Incoming current enters each pole of our disconnect switch at a box lug and has to reach a pair of spring jaws deep in the housing. Design the conductor between them, for 27 A at 240 V. The leads are 5.3 mm², and no copper should be smaller.

Datum: the blade's middle plane (x), the jaws' lower edge (y, upward) and the housing's floor (z, forward), in mm. The jaws' feet cover x ±4.2, y 0 to 8, and are joined to the front of the conductor, which lies on the floor. The slot there narrows to 9.4 wide and ends at y 12.6.

Outside it, a ledge at z 17 has an M4 thread at x 9.5, y 18.5. The lug is centred on x 19, y 30. It is 11 long and is pressed over a tongue through a slot 9.41 × 1.5. Quantity: 9,000 a year.

The path climbs 17 mm from floor to ledge and shifts 19 mm sideways to the lug. One strip of copper ETP, 1.5 mm thick to suit the lug's slot, makes it with two bends. A progressive die pays at 9,000 a year.

The foot and the riser are 9 mm wide, which passes the slot's 9.4 and seats both jaws' feet. On the ledge the strip turns sideways and ends in a tongue of 9.5 × 11 mm. That is 0.09 wider than the lug's slot, so the lug holds by its press fit.

The narrowest copper is beside the 4.3 mm screw hole, where the strip is 10 mm wide: (10 - 4.3) × 1.5 ≈ 8.6 mm², well over the lead's 5.3.

The screw sits between jaws and lug, and holds the strap down on the ledge. Silver plating, put on after the jaws are welded, keeps the contact surfaces from tarnishing to a poor conductor.

The model, in build123d:

```python
"""Line strap. The brief's datum lies at x -16, y 58, z 3 here; the axes run the same way."""

from math import radians, tan
from build123d import *

SHEET = 1.5
M4_CLOSE = 4.3
BODY_Y = (-53, 71)
SWITCH_FLOOR = 3
BLADE_X = -16
JAW_Y = (58, 66)
JAW_STRAP_HALF = 4.5
LINE_LUG, LINE_SEAT, LINE_SCREW = (3, 88), 20, (-6.5, 76.5)
BAR = 1.5  # thickness of all copper straps
LUG_L = 11
TONGUE = 9.5
SIDES = (1, -1)
CUT = Mode.SUBTRACT
STANDING = (Align.CENTER, Align.CENTER, Align.MIN)


def span(half, middle=0):
    return middle - half, middle + half


def rise(sketch, z, draft=0, mode=Mode.ADD):
    """Extrudes a sketch from z[0] to z[1], up or down, narrowing by the draft."""
    solid = extrude(sketch, abs(z[1] - z[0]), dir=(0, 0, 1), taper=draft, mode=Mode.PRIVATE).solids()
    add([Pos(Z=z[0]) * (s if z[1] > z[0] else s.mirror(Plane.XY)) for s in solid], mode=mode)


def block(x, y, z, draft=0, mode=Mode.ADD, r=0):
    """A rectangular pad or pocket between the given limits."""
    with BuildSketch() as plan:
        with Locations((sum(x) / 2, sum(y) / 2)):
            sides = abs(x[1] - x[0]), abs(y[1] - y[0])
            RectangleRounded(*sides, r) if r else Rectangle(*sides)
    rise(plan.sketch, z, draft, mode)


def boss(places, d, z, draft=0, mode=Mode.ADD):
    """Round pads of diameter d at z[0]."""
    height = abs(z[1] - z[0])
    radii = [d / 2, d / 2 - height * tan(radians(draft))]
    with Locations(*[(x, y, min(z)) for x, y in places]):
        if draft:
            Cone(*(radii if z[1] > z[0] else radii[::-1]), height, align=STANDING, mode=mode)
        else:
            Cylinder(d / 2, height, align=STANDING, mode=mode)


def holes(places, d, z, draft=0):
    boss(places, d, z, draft, CUT)


def bent(axis, limits, path, t=SHEET, r=None):
    """Sheet between two limits on an axis, bent along a middle line of points on the other two. A third number is that bend's inside radius."""
    plane = {"x": Plane.YZ.offset(min(limits)), "y": Plane.XZ.offset(-max(limits)), "z": Plane.XY.offset(min(limits))}[axis]
    points = [Vector(p[:2]) for p in path]
    ways = [(b - a).normalized() for a, b in zip(points, points[1:])]
    normals = [Vector(-w.Y, w.X) for w in ways]
    mitres = [normals[0], *[(a + b) / (1 + a.dot(b)) for a, b in zip(normals, normals[1:])], normals[-1]]
    inside = [p[2] if len(p) > 2 else r or t for p in path[1:-1]]
    with BuildSketch(plane) as section:
        with BuildLine():
            for side in SIDES:
                here, *corners, last = [p + m * side * t / 2 for p, m in zip(points, mitres)]
                for corner, radius, a, b in zip(corners, inside, ways, ways[1:]):
                    setback = (radius + t * (side * a.cross(b).Z < 0)) * tan(radians(a.get_angle(b) / 2))
                    Line(here, corner - a * setback)
                    here = TangentArc(corner - a * setback, corner + b * setback, tangent=a) @ 1
                Line(here, last)
            for end in (0, -1):
                Line(points[end] + mitres[end] * t / 2, points[end] - mitres[end] * t / 2)
        make_face()
    extrude(section.sketch, abs(limits[1] - limits[0]), dir=plane.z_dir)


riser, level, shoulder = BODY_Y[1] - 1.5, (LINE_SEAT, LINE_SEAT + BAR), LINE_LUG[1] - LUG_L / 2
low, high = SWITCH_FLOOR + BAR / 2, LINE_SEAT + BAR / 2
with BuildPart() as part:
    bent("x", span(JAW_STRAP_HALF, BLADE_X), [(JAW_Y[0], low), (riser, low), (riser, high), (shoulder, high)])
    block((BLADE_X, LINE_LUG[0] + TONGUE / 2), (riser + 3, shoulder), level)
    block(span(TONGUE / 2, LINE_LUG[0]), span(LUG_L / 2, LINE_LUG[1]), level)
    holes([LINE_SCREW], M4_CLOSE, level)

result = part.part
```
